Each leg of a small folding gripper has a link that must stay straight between two film hinges. Design the stiff skin that is bonded to each face of the film there.

Measured from the root hinge line, the knee hinge line is 3.92 mm away. The film strip is 1.61 mm wide. It must stay bare for 0.15 mm from each hinge line, where it bends. The link carries up to 0.1 N in compression along its length. Neighbouring skins continue beyond both hinges at the same level on the film, and must line up with this one. Keep each skin under 0.15 mm thick.

The yearly need is 960.

A plain rectangle does it: 3.92 − 2 × 0.15 = 3.62 mm long, and the film's full 1.61 mm wide, so that each hinge bends along a straight edge.

Buckling is the load to check. I choose 0.1 mm phenolic laminate with 0.0125 mm of adhesive. At 7 GPa, the laminate of one skin alone buckles at about 0.6 N over the 3.92 mm between hinges. That is six times the 0.1 N load, and the link has two skins.

Pieces this small can't be placed by hand to a few hundredths. So the ends are made as slots in a larger sheet, which is pressed onto the film whole. The laser then cuts the long sides through skins and film together and frees the link.

CAD program (build123d, mm):

```python
"""Link skin. x runs towards the knee from the skin's root end, which lies 0.15 mm from the root hinge line."""

import math
from build123d import *

PIPE_BORE = 9.8
ANCHOR_SETS = {9: (5.5, 0.12), 9.2: (5.6, 0.15), 9.4: (5.7, 0.15), 9.6: (5.8, 0.18), 9.8: (6, 0.18), 10: (6, 0.18)}
PLATE_AF, SHELL_TIP = ANCHOR_SETS[PIPE_BORE]  # across a centre plate's flats, and of silicone beyond the tabs' ends
LEAN = 14  # of a link from the axis
PRESTRETCH = 0.05  # of an anchor roll as the pipe presses the feet in
ANCHOR_ROLL_L = 7
LEGS = 6
CARBON_T, ADHESIVE_T = 0.1, 0.0125
SKIN_T = CARBON_T + ADHESIVE_T
FILM_T = 0.025
LAMINATE_T = 2 * SKIN_T + FILM_T
LINK_W = PLATE_AF * math.tan(math.pi / (2 * LEGS))  # a plate is twelve-sided, and every second side carries an arm
SETBACK = 0.15  # of the skins from each hinge line
BOND_T = 0.04  # the glue between two tabs
FOOT_T = 2 * LAMINATE_T + BOND_T
TAPE_T, INSULATOR_T = 0.05, 0.05  # bonding and insulating discs, which cover the whole plate
CONTACT_T = 0.2
SEALED_L = ANCHOR_ROLL_L + 2 * (CONTACT_T + INSULATOR_T)
ANCHOR_L = SEALED_L + PRESTRETCH + 2 * (TAPE_T + LAMINATE_T)
RISE = (ANCHOR_L - FOOT_T) / 2  # of the film from plate to foot
LINK_L = RISE / math.cos(math.radians(LEAN))
LINK_SKIN_L = LINK_L - 2 * SETBACK

with BuildPart() as skin:
    with BuildSketch():
        Rectangle(LINK_SKIN_L, LINK_W, align=(Align.MIN, Align.CENTER))
    extrude(amount=SKIN_T)

result = skin.part
```
